This part carries the liquid tank and spray gear of a crop drone. The datum is midway between its two side supports, x rearward, y to the right, in mm. Tube clamps hold it from below at (0, ±178) and from above at (−165, −33) and (−165, 62); their M4 screws stand 28 apart, across each tube. The tank's four M6 feet, 24 across, stand at (±18, ±104) and press down with up to 410 N in all. The pump, a 48 can with M4 screws at ±21 and ±28, goes through at (−130, 18). The flow meter, a 22 stem with M4 screws at ±18, sits at (−130, −62) and can only enter from the side. A camera has M4 screws at (−205, ±20). The tank's strainer, 34 across with a tap handle that reaches 19 toward +x, 16 wide when shut, and a port reaching 30 toward −y, hangs at (−69, 62) and must lift out with the tank. The part gets wet; 150 a year.

Everything mounts on one level, so a flat plate will do: 5 mm 6061-T6, laser-cut with all its holes in one go and then anodised.

Two arms run out to the side clamps, and a tongue runs forward under the spray gear. The tank loads each arm with 205 N at the clamp. Just inside the tank's feet, a 40 mm window leaves 28 mm of width in line with the arm. Even if the wider plate beside it helped with nothing, 205 × 74 = 15.2 N m would give 130 MPa there, under the 276 MPa yield. Triangular windows with 4 mm corner radii take out weight and leave a braced lattice.

The meter's slot is open at the plate's edge, so the meter slides in sideways. The strainer gets a 44 mm hole with a 25 mm wide bay for its port, so tank and strainer lift out together. With liquid left in the tank the tap must be shut, and then its handle's corners stand √(19² + 8²) = 20.6 mm from the strainer's axis. A 40 mm hole would catch them by 0.6 mm; this one clears them by 1.4 mm and leaves 6 mm of plate to the outer edge.

The part in FreeCAD (millimetres):

```python
"""Tank tray. Lattice plate on the braces: it carries the tank, and on its tongue the pump, the meter and the camera.
Drawn in the drone's coordinates: the brief's datum is at x = -72, y = 0; the plate's underside is at z = 0."""

import FreeCAD as App
import Part
from FreeCAD import Vector

ARM_Z = 492
CLEAR = {2.5: 2.7, 3: 3.4, 4: 4.5, 5: 5.5, 6: 6.6}
PLATE_T, PLATE_GAP = 3, 49
DECK_Z = ARM_Z - PLATE_GAP / 2
BELLY_Z = DECK_Z - PLATE_T
GEAR_X = -36
LEG_TOP = (138, 166, BELLY_Z)
LEG_KNEE = (256, 185, 135)
BRACE_Z = 259
TRAY_X, TRAY_T = -72, 5
SADDLE_PITCH = 28
SADDLE_H = 12.5
TRAY_Z = BRACE_Z + SADDLE_H
CROSS_Z = TRAY_Z + TRAY_T + SADDLE_H
TRAY_LATTICE = (((-17, 120), (17, 120), (0, 160)), ((-20, 88), (20, 88), (20, 18)), ((-22, 62), (-22, 7), (8, 7)))
TRAY_WINDOWS = [*([(TRAY_X + x, s * y) for x, y in corners] for s in (-1, 1) for corners in TRAY_LATTICE),
                [(-166, -72), (-110, -72), (-110, 10)], [(-166, -46), (-166, 16), (-124, 16)]]
FRONT_SADDLES = (-33, 62)
TANK_BOSSES = [(TRAY_X + x, y) for x in (-18, 18) for y in (-104, 104)]
OUTLET_AT = (-141, 62)
PUMP_AT, METER_AT, CAMERA_X = (-202, 18), (-202, -62), -277
PUMP_D = 48
METER_STEM = 22
PUMP_SCREWS = [(x, y) for x in (-21, 21) for y in (-28, 28)]
METER_SCREWS = [(-18, 0), (18, 0)]
CAMERA_SCREWS = (-20, 20)
ELBOW_D = 21
ELBOW_REACH = 30
FILTER_WAY = 44


def both_sides(half):
    """An outline that is symmetric about the x axis, from its +y half."""
    return [*half, *((x, -y) for x, y in reversed(half))]


def outline(points):
    """A polygon's plate, as thick as the tray."""
    corners = [Vector(x, y, 0) for x, y in points]
    return Part.Face(Part.makePolygon([*corners, corners[0]])).extrude(Vector(0, 0, TRAY_T))


def upright_edges(solid):
    """The edges through the plate's thickness."""
    return [e for e in solid.Edges if e.BoundBox.ZLength > TRAY_T / 2]


def leg_point(z, end=1, side=1):
    """The centre of a leg's upper straight at height z."""
    share = (LEG_TOP[2] - z) / (LEG_TOP[2] - LEG_KNEE[2])
    x, y = (a + (b - a) * share for a, b in zip(LEG_TOP[:2], LEG_KNEE[:2]))
    return Vector(GEAR_X + end * x, side * y, z)


CROSS_X = leg_point(CROSS_Z, -1).x
BRACE_Y = leg_point(BRACE_Z).y
SADDLE_SCREWS = [(TRAY_X, s * BRACE_Y + y) for s in (-1, 1) for y in (-SADDLE_PITCH / 2, SADDLE_PITCH / 2)]
SADDLE_SCREWS += [(CROSS_X + x, y) for y in FRONT_SADDLES for x in (-SADDLE_PITCH / 2, SADDLE_PITCH / 2)]
PUMP_HOLES = [(PUMP_AT[0] + x, PUMP_AT[1] + y) for x, y in PUMP_SCREWS]
METER_HOLES = [(METER_AT[0] + x, METER_AT[1] + y) for x, y in METER_SCREWS]
CAMERA_HOLES = [(CAMERA_X, y) for y in CAMERA_SCREWS]

x, end, nose = TRAY_X, BRACE_Y + SADDLE_PITCH / 2 + 9, CAMERA_X - 14
tray = outline(both_sides([(nose, 36), (CROSS_X - 20, 78), (-176, 90), (x - 34, 90), (x - 34, 122),
                           (x - 15, end), (x + 15, end), (x + 34, 122)]))

# the meter's stem slides in from the tray's edge
mx, my = METER_AT
r = (METER_STEM + 1) / 2
left, right = Vector(mx - r, my, 0), Vector(mx + r, my, 0)
left_out, right_out = Vector(mx - r, my - 60, 0), Vector(mx + r, my - 60, 0)
slot = Part.Wire([Part.LineSegment(left_out, right_out).toShape(),
                  Part.LineSegment(right_out, right).toShape(),
                  Part.Arc(right, Vector(mx, my + r, 0), left).toShape(),
                  Part.LineSegment(left, left_out).toShape()])
tray = tray.cut(Part.Face(slot).extrude(Vector(0, 0, TRAY_T)))
tray = tray.makeFillet(4, [e for e in upright_edges(tray) if abs(e.CenterOfMass.y - METER_AT[1]) > 1])

cuts = []
for corners in TRAY_WINDOWS:
    window = outline(corners)
    cuts.append(window.makeFillet(4, upright_edges(window)))

# the tank lifts out with its filter on, and the shut tap's handle passes
cuts.append(Part.makeCylinder(FILTER_WAY / 2, TRAY_T, Vector(*OUTLET_AT, 0)))
elbow = Part.makeBox(ELBOW_D + 4, ELBOW_REACH + 4, TRAY_T,
                     Vector(OUTLET_AT[0] - (ELBOW_D + 4) / 2, OUTLET_AT[1] - (ELBOW_REACH + 4), 0))
cuts.append(elbow.makeFillet(4, upright_edges(elbow)))

for places, size in (([PUMP_AT], PUMP_D + 1), (TANK_BOSSES, CLEAR[6]),
                     (SADDLE_SCREWS + PUMP_HOLES + METER_HOLES + CAMERA_HOLES, CLEAR[4])):
    for place in places:
        cuts.append(Part.makeCylinder(size / 2, TRAY_T, Vector(*place, 0)))

result = tray.cut(cuts).removeSplitter()
Part.show(result)
```
